A turning M4 steel rod, greased, moves a small printed nylon carriage up and down a mast. Your part is the nut that joins the two.

Zero is the carriage's flat top, on the rod's axis. The carriage is 24 mm thick there. Inside it, 12 mm down, lies the 16 mm spigot of a paddle hub, crossing the rod's axis; the nut has to pin that too. The hub's 34 mm flange begins 8 mm ahead of the rod's axis and stands 5 mm above zero. There is 15 mm free above zero and 9 mm below the carriage. Carriage and spigot will be bored to suit.

The load is mostly upward: 15 N in normal work, 30 N at most when steady, and an estimated 185 N for a moment if the paddle hits something hard. The motor can put 60 mN m on the nut. It runs at 2,100 rpm in short bursts, in dust. A team must be able to take it out without a spanner. Five a year.

Phosphor bronze runs well on a greased steel rod. The M4 thread is 12 mm long, about 17 turns with 72 mm² of flank, so 30 N presses it with 0.4 MPa and the 185 N knock with 2.6.

An 8 mm shank passes down through carriage and spigot and so pins the paddle's hub. It is bored 4.5 mm below the thread to clear the rod. Upward load hangs on an E-clip in a 7 mm groove under the carriage, with 0.25 mm of play. The shank's section there is 22.6 mm², and 185 N pulls it with 8 MPa.

Two flats, 9 mm apart, are milled on the 11 mm neck and sink 2 mm into the carriage's top. They hold the 60 mN m, so nothing needs tightening. The neck carries a 20 mm flange, and the nut ends 11.5 mm up, within the room. All the rest is turned in bar.

The part in build123d (millimetres):

```python
"""Lift nut."""

from build123d import *

CLEAR = {2: 2.4, 3: 3.4, 4: 4.5, 8: 8.5}
BRANCH_FLAT = 12
NUT_FLANGE_D, NUT_FLANGE, NUT_NECK_D, NUT_NECK, NUT_SHANK_D, NUT_SHANK, NUT_THREAD = 20, 2.5, 11, 9, 8, 27, 12
NUT_FLATS, NUT_SEAT = 9, 2
NUT_CLIP, NUT_PLAY = (7, 14, 0.9), 0.2
SIDES = (-1, 1)


def outline(corners, plane=Plane.XY):
    """A sketch through corners (x, y), or (x, y, size): rounded if size is positive, chamfered if negative."""
    with BuildSketch(plane) as sketch:
        with BuildLine():
            Polyline(*[c[:2] for c in corners], close=True)
        make_face()
        for x, y, size in (c for c in corners if len(c) == 3):
            vertex = sketch.vertices().sort_by_distance((x, y, 0))[0]
            fillet(vertex, size) if size > 0 else chamfer(vertex, -size)
    return sketch.sketch


def turn(profile):
    """Revolves a profile of (radius, z) corners about z."""
    revolve(outline(profile, Plane.XZ), Axis.Z)


def block(length, width, low, high, radius=0, at=(0, 0), mode=Mode.ADD):
    """Extrudes a rectangle, with rounded corners if a radius is given, from z = low to high."""
    with BuildSketch(Plane.XY.offset(low)) as sketch:
        with Locations(at):
            RectangleRounded(length, width, radius) if radius else Rectangle(length, width)
    extrude(sketch.sketch, high - low, mode=mode)


NUT_TOP, NUT_BORE, NUT_FLATS_TOP = NUT_NECK + NUT_FLANGE, CLEAR[4], 0.5
NUT_GROOVE_TOP = -2 * BRANCH_FLAT - NUT_PLAY
NUT_GROOVE = (NUT_GROOVE_TOP - NUT_CLIP[2] - 0.05, NUT_GROOVE_TOP)
LIFT_NUT_PROFILE = [
    (NUT_BORE / 2, -NUT_SHANK), (NUT_SHANK_D / 2, -NUT_SHANK, -0.5), (NUT_SHANK_D / 2, -NUT_SEAT), (NUT_NECK_D / 2, -NUT_SEAT, -0.3), (NUT_NECK_D / 2, NUT_NECK),
    (NUT_FLANGE_D / 2, NUT_NECK), (NUT_FLANGE_D / 2, NUT_TOP, -0.3), (2, NUT_TOP, -0.4), (2, NUT_TOP - NUT_THREAD), (NUT_BORE / 2, NUT_TOP - NUT_THREAD),
]

with BuildPart() as nut:
    turn(LIFT_NUT_PROFILE)
    turn_out = [(r, z) for r, heights in ((NUT_CLIP[0] / 2, NUT_GROOVE), (NUT_SHANK_D, NUT_GROOVE[::-1])) for z in heights]
    revolve(outline(turn_out, Plane.XZ), Axis.Z, mode=Mode.SUBTRACT)
    for s in SIDES:
        block(NUT_NECK_D, 2, -NUT_SEAT, NUT_FLATS_TOP, at=(0, s * (NUT_FLATS / 2 + 1)), mode=Mode.SUBTRACT)

result = nut.part
```
